This cover closes the upper front and flanks of a driverless truck's body, between a front cover below and a top cover above, and comes off forward for service. Take x forward and z up from the steering axis on the floor. The lower seam passes through x = 17, z = 1,153 mm and falls forward at 12°; the upper seam runs parallel, 138 mm higher, measured square to it. The neighbours are 816 mm wide at the seam. On the centreline the front cover's face meets the lower seam at x = 140 mm, with 90 mm corners, and the top cover's face starts at x = 133 mm, with 115 mm corners. Steel side panels rise about 16 mm above the seam's line behind x = 15 mm. Behind x = −105 mm stand the lift cylinders' clamps, up to 413 mm from the centreline. A steel shelf inside reaches x = 40 mm, and its ends, 407 mm from the centreline, take one M6 screw each at x = −8, z = 1,276 mm. Indoors, painted in the house colour, 400 a year.

A skin this wide in these numbers suits thermoforming: one single-sided tool, ABS sheet, and a trimmed edge. The sheet must start thicker than the 3 mm wall drawn here: round the front and both flanks the skin measures about 1,170 mm, 1.4 times the 825 mm opening at its rear, so 3 mm sheet would end near 2 mm. It also stretches in height, so order 5 mm or more, as the former's tool layout asks. An injection mould would not pay back at 400 a year.

The piece is drawn forward, so its flanks close by 2° toward the front and leave the tool freely. The front is slightly bowed, on a 4.5 m radius, because a flat formed panel would show every ripple under gloss paint. The vertical corners have a 90 mm radius at the lower seam and 115 mm at the top, to match the neighbours; curves this wide also limit how far the sheet thins there. Between 32 and 60 mm up, the front steps back by 7 mm; that shoulder stiffens the long face.

Behind x = 17 mm the lower edge is trimmed 18 mm higher, to clear the side panels. One 6.6 mm hole in each flank takes its screw into the shelf's end, so two screws free the cover.

CAD program (CadQuery, mm):

```python
"""Upper cover. The origin lies on the lower seam, at the brief's x = 17, z = 1,153 mm; here x points left, y up and square to the seam, z forward along it."""

import math
import cadquery as cq

SHELF_Z = 1270
SHELF_T = 12
BODY_Y = 408
COVER_T = 3
COVER_DRAFT = 2
COVER_CORNER = 90
COVER_BOW = 4500
SEAM_X, SEAM_Z, SEAM_SLOPE = 17, 1153, 12  # the seams fall toward the front
COLLAR_H, COLLAR_CROWN, COLLAR_REAR, COLLAR_NOTCH, COLLAR_SCREW_X = 137, 125, -98, 18, -8
SHOULDER_LOW, SHOULDER_HIGH, SHOULDER_STEP, SHOULDER_CORNER = 36, 60, 7, 115
CLEAR = {3: 3.4, 4: 4.5, 5: 5.5, 6: 6.6, 8: 9, 10: 11, 12: 13.5, 14: 15.5, 16: 17.5}  # ISO 273
SIDES = (-1, 1)  # right, left


def sin(angle):
    return math.sin(math.radians(angle))


def cos(angle):
    return math.cos(math.radians(angle))


def tan(angle):
    return math.tan(math.radians(angle))


def about_y(half):
    return [*half, *[(-c[0], *c[1:]) for c in reversed(half)]]


def facing(origin, normal, x_dir):
    return cq.Plane(origin=origin, xDir=x_dir, normal=normal)


COLLAR_PLANE = facing((SEAM_X, 0, SEAM_Z), (cos(SEAM_SLOPE), 0, -sin(SEAM_SLOPE)), (0, 1, 0))


def hood_section(crown, corner, rear, inset=0):
    """The body in plan, with y forward: drafted flanks, round corners and a bowed front."""
    corners = about_y([(BODY_Y - inset - y * tan(COVER_DRAFT), y) for y in (rear, crown + 10)])
    return (
        cq.Sketch()
        .polygon([*corners, corners[0]])
        .push([(0, crown - COVER_BOW)])
        .circle(COVER_BOW - inset, mode="i")
        .reset()
        .vertices(">Y")
        .fillet(corner - inset)
        .reset()
    )


def collar_body(inset=0, past=0):
    rows = [
        (-past, 0, COVER_CORNER),
        (SHOULDER_LOW - 4 - inset / 6, 0, COVER_CORNER),
        (SHOULDER_LOW + 4 - inset / 2.5, 1, COVER_CORNER + 3),
        (SHOULDER_HIGH - inset / 2.5, SHOULDER_STEP, SHOULDER_CORNER),
        (COLLAR_H + past, SHOULDER_STEP, SHOULDER_CORNER),
    ]
    rear = collar_depth(COLLAR_REAR, COLLAR_H) - past
    sections = [
        hood_section(COLLAR_CROWN - step - up * tan(SEAM_SLOPE), corner, rear, inset).moved(
            cq.Location((0, 0, -up))
        )
        for up, step, corner in rows
    ]
    return cq.Workplane("XZ").placeSketch(*sections).loft(ruled=True)


def collar_depth(x, up):
    """Where the upright line at x crosses the upper cover, so far above its lower seam."""
    return (x - SEAM_X - up * sin(SEAM_SLOPE)) / cos(SEAM_SLOPE)


COLLAR_TRIM = [
    (up, collar_depth(x, up))
    for x, up in (
        (COLLAR_REAR, COLLAR_H + 10),
        (COLLAR_REAR, COLLAR_NOTCH),
        (SEAM_X, COLLAR_NOTCH),
        (SEAM_X, -10),
    )
]


def collar_seat(side):
    """The upper cover's flank, where its screw goes into the shelf."""
    at = COLLAR_PLANE.toLocalCoords(cq.Vector(COLLAR_SCREW_X, 0, SHELF_Z + SHELF_T / 2))
    return facing(
        (side * (BODY_Y - at.z * tan(COVER_DRAFT)), at.y, at.z),
        (side * cos(COVER_DRAFT), 0, sin(COVER_DRAFT)),
        (0, 1, 0),
    )


cover = collar_body().cut(collar_body(COVER_T, 5))

top, heel, step, foot = COLLAR_TRIM
trim = (
    cq.Workplane("YZ")
    .polyline([top, heel, step, foot, (foot[0], top[1])])
    .close()
    .extrude(BODY_Y + 20, both=True)
    .edges("|X")
    .edges(cq.selectors.NearestToPointSelector((0, *step)))
    .fillet(6)
)
cover = cover.cut(trim)

for side in SIDES:
    bore = cq.Workplane(collar_seat(side)).workplane(offset=-5).circle(CLEAR[6] / 2).extrude(6)
    cover = cover.cut(bore)

result = cover
```
